- The loose middle piece of a shaft coupling between a model submarine's motor and its drive shaft.
- Datum: the coupling's middle, on the axis.
- Two like brass cups face each other, their mouths 1 mm either side of the datum. Each is 10 mm across, with a round socket 6 mm wide and 6.5 mm deep, and a cross slot 2.5 mm wide and 6 mm deep. The two slots are parallel.
- The shafts may be 0.5 mm out of line, and each may creep lengthwise. About 1 mm of float each way is wanted.
- Torque: 0.045 N m running, 0.18 N m at stall; 6,000 rpm, both ways.
- Dry air inside the hull; it should run quietly.
- 1,000 a year.

The piece has to tilt and slide in both cups while it turns them. A ball at each end does the tilting, and a cross pin through each ball carries the torque. PA6 runs quietly on brass without oil, and both pins lie in one plane, so a plain two-part mould makes it.

The balls are 5.8 mm and the pins 2.3 mm thick, 0.2 mm less than socket and slot. The balls' centres are 9 mm apart, so 0.5 mm of offset tilts the bone by about 3°. Its ends are cut flat at 12.6 mm overall, which leaves 1.2 mm of float each way.

The pins are 9.6 mm long and stay inside the cups' rims. At stall each side of a pin carries about 23 N (180 N mm over 7.8 mm), or 6 MPa in shear. The 4 mm waist sees 14 MPa in torsion.

CAD program (CadQuery, mm):

```python
"""Dog bone. A ball with a cross pin for each cup, about its middle."""

import cadquery as cq

COUPLING_GAP = 2
COUPLING_D = 10
COUPLING_SOCKET = (6, 6.5)
COUPLING_SLOT = (2.5, 6)
BONE_SPAN, BONE_FLOAT, BONE_WAIST, BONE_PLAY = 9, 1.2, 4, 0.2  # it slides this far each way, and takes an offset of 0.5 mm between the two shafts
BONE_L = COUPLING_GAP + 2 * (COUPLING_SOCKET[1] - BONE_FLOAT)

pins = (
    cq.Workplane("XZ")
    .pushPoints([(0, side * BONE_SPAN / 2) for side in (1, -1)])
    .circle((COUPLING_SLOT[0] - BONE_PLAY) / 2)
    .extrude(COUPLING_D / 2 - BONE_PLAY, both=True)
)

bone = (
    cq.Workplane("XY")
    .cylinder(BONE_SPAN, BONE_WAIST / 2)
    .pushPoints([(0, 0, side * BONE_SPAN / 2) for side in (1, -1)])
    .sphere((COUPLING_SOCKET[0] - BONE_PLAY) / 2)
    .union(pins)
    .intersect(cq.Workplane("XY").cylinder(BONE_L, COUPLING_D))
)

result = bone
```
